This link takes the drive from the crank of a small walking robot to the inner knee of one leg. Each robot has six, so 600 are needed a year.

- At one end it turns on a crankpin of 1.1 mm wire at 60 rpm. Four link ends share 4.4 mm of straight pin, so each has 1.1 mm.
- The crank is one continuous wire. The link has to be slid on from its end, round square bends with a centre-line radius of 2.2 mm.
- At the other end, 33 mm away and parallel, an M2 screw passes through as the knee's pivot.
- If a pupil blocks the leg, the motor stalls at 55 N mm on the crank's 7.5 mm throw. With the knee held, the link is pushed or pulled with 7.3 N while the crank stands square to it, and with more toward dead centre.
- The pivots run dry, indoors.

The 1.1 mm share of the pin sets the thickness: 1 mm PVC sheet with 0.1 mm of play. The link is routed with a plain hole at each end, because a split or bushed end wouldn't fit in that width.

Getting round the bends sets the crank hole. The wire's outer side runs at a radius of 2.75 mm and its inner side at 1.65. A 1 mm thick link therefore needs 2.75 − √(1.65² − 0.5²) = 1.18 mm. The hole is 1.25 mm, which costs 0.15 mm of play on the pin. The knee hole is 2.1 mm for the M2 screw.

A long thin link fails by bowing. At 5 mm wide and 33 mm between holes it holds π²EI/L² = 11 N (E = 3 GPa), against 7.3 N with the crank square to it. In 0.8 mm sheet it would hold only 5.8 N.

That isn't enough at every angle. Where the crank's lever on the link is under 55 / 11 = 5 mm, within about 40° of dead centre, a held knee loads the link past 11 N and it bows. More width doesn't cure this: a 10 mm link would hold 23 N, and still bow within about 19°. So the link remains the part that gives. The robot's instructions must tell pupils to switch off before they hold a leg, and to change a link that stays bent.

CAD program (FreeCAD, mm):

```python
"""Link k."""

import FreeCAD as App
import Part
from FreeCAD import Vector

SHEET = 1  # white rigid PVC
SCREW_HOLE = 2.1
PIN_HOLE = 1.25  # passes round the bends of the crank
STRIP_W, STRIP_END, STRIP_R = 5, 2.8, 1.8
length = 33

piece = Part.makeBox(length + 2 * STRIP_END, STRIP_W, SHEET, Vector(-STRIP_END, -STRIP_W / 2, 0))
corners = [e for e in piece.Edges if e.BoundBox.ZLength > SHEET / 2]
piece = piece.makeFillet(STRIP_R, corners)
for x, hole in zip((0, length), (PIN_HOLE, SCREW_HOLE)):
    piece = piece.cut(Part.makeCylinder(hole / 2, SHEET + 2, Vector(x, 0, -1)))

result = piece
Part.show(result)
```
